Please design the frame that ties four drive modules into a cross, on a 750 mg flapping robot. Two identical frames are used, one above the other, 4.9 mm apart.

Take the robot's vertical centre line as datum. The modules lie at 0, 90, 180 and 270°. Each has two upright side plates, 0.16 mm thick and 3.0 mm apart over their outer faces, whose inner ends stand at 4.8 mm radius. At your level each plate has a notch 0.4 mm high and 0.45 mm deep, open toward the centre. Between the plates a cross wall faces you at 5.52 mm radius. Modules slide in radially.

The lower frame carries a 5.2 mm round circuit board on each face, with a wire through the middle. Both boards are 0.4 mm FR4 with their pads on the outer face: the top one is the electrical return, and the bottom one carries up to 1925 V. The upper frame carries a 500 mg payload on a 6 mm disc. Each wing pushes sideways with 0.055 N at 24 mm radius, reversing at 330 Hz. We need 40 frames a year, as light as possible.

The sideways push sets the layout. It puts 0.055 × 24 = 1.3 N mm on each module, or 0.66 N mm a frame. Spokes alone would take that in bending, so four diagonal struts join the seat corners and carry it mostly along their length.

I laser-cut the frame from 0.3 mm carbon fibre laminate: stiff for its mass, with no tooling for 40 pieces. It enters the 0.4 mm notches with 0.1 mm for glue. The laminate conducts, so the lower frame must not float beside the live board: a wire from the return board is set in conductive adhesive on one of its spokes. The live board's own 0.4 mm of FR4 keeps its pads off the carbon.

Each seat is 3.0 mm wide and 0.4 mm deep. A tongue 2.58 mm wide runs on to 5.52 mm radius and butts on the cross wall, which sets the module's radial position.

The central ring is 5.5 mm outside and 4.8 mm inside. It supports the 5.2 mm boards by 0.2 mm all round, seats the payload disc and leaves the middle open for the wire. Spokes and struts are 0.3 mm wide, and the corners of the openings between them have 0.1 mm radii.

The model, in CadQuery:

```python
"""Hub frame."""

from math import cos, radians
import cadquery as cq

CAGE_T, HUB_T = 0.16, 0.3
SLOT_PLAY = 0.1
CORNER_R = 0.1
CAGE_RADIUS = 13.2
CAGE_L = 8.4
CAGE_W = 3.0
CAGE_INSIDE = CAGE_W - 2 * CAGE_T
BACK_WEB_X = -7.6
MODULE_COUNT = 4
HUB_SEAT = 0.4
RING_D, RING_W, STRUT_W = 5.5, 0.35, 0.3
SEAT_RADIUS = CAGE_RADIUS - CAGE_L
STRUT_RADIUS = (SEAT_RADIUS + CAGE_W / 2) * cos(radians(45))  # a diagonal strut runs from seat corner to seat corner
STRUT_L = (SEAT_RADIUS - CAGE_W / 2) / cos(radians(45))
TONGUE_L = CAGE_L + BACK_WEB_X - CAGE_T / 2

frame = (
    cq.Workplane("XY")
    .circle(RING_D / 2)
    .extrude(HUB_T / 2, both=True)
    .rect(2 * SEAT_RADIUS, STRUT_W)
    .extrude(HUB_T / 2, both=True)
    .rect(STRUT_W, 2 * SEAT_RADIUS)
    .extrude(HUB_T / 2, both=True)
    # Each seat lies in the notches of a cage, and its tongue butts on the back web
    .polarArray(SEAT_RADIUS + HUB_SEAT / 2, 0, 360, MODULE_COUNT)
    .rect(HUB_SEAT, CAGE_W)
    .extrude(HUB_T / 2, both=True)
    .polarArray(SEAT_RADIUS + TONGUE_L / 2, 0, 360, MODULE_COUNT)
    .rect(TONGUE_L, CAGE_INSIDE - SLOT_PLAY)
    .extrude(HUB_T / 2, both=True)
    .polarArray(STRUT_RADIUS - STRUT_W / 2, 45, 360, MODULE_COUNT)
    .rect(STRUT_W, STRUT_L + 2 * STRUT_W)
    .extrude(HUB_T / 2, both=True)
)

# The corners of the openings are those inside the diagonal struts
frame = (
    frame.edges("|Z")
    .filter(lambda e: abs(e.Center().x) + abs(e.Center().y) < SEAT_RADIUS + CAGE_W / 2 - STRUT_W / 2)
    .fillet(CORNER_R)
)

bore = cq.Workplane("XY").circle(RING_D / 2 - RING_W).extrude(HUB_T, both=True)

result = frame.cut(bore)
```
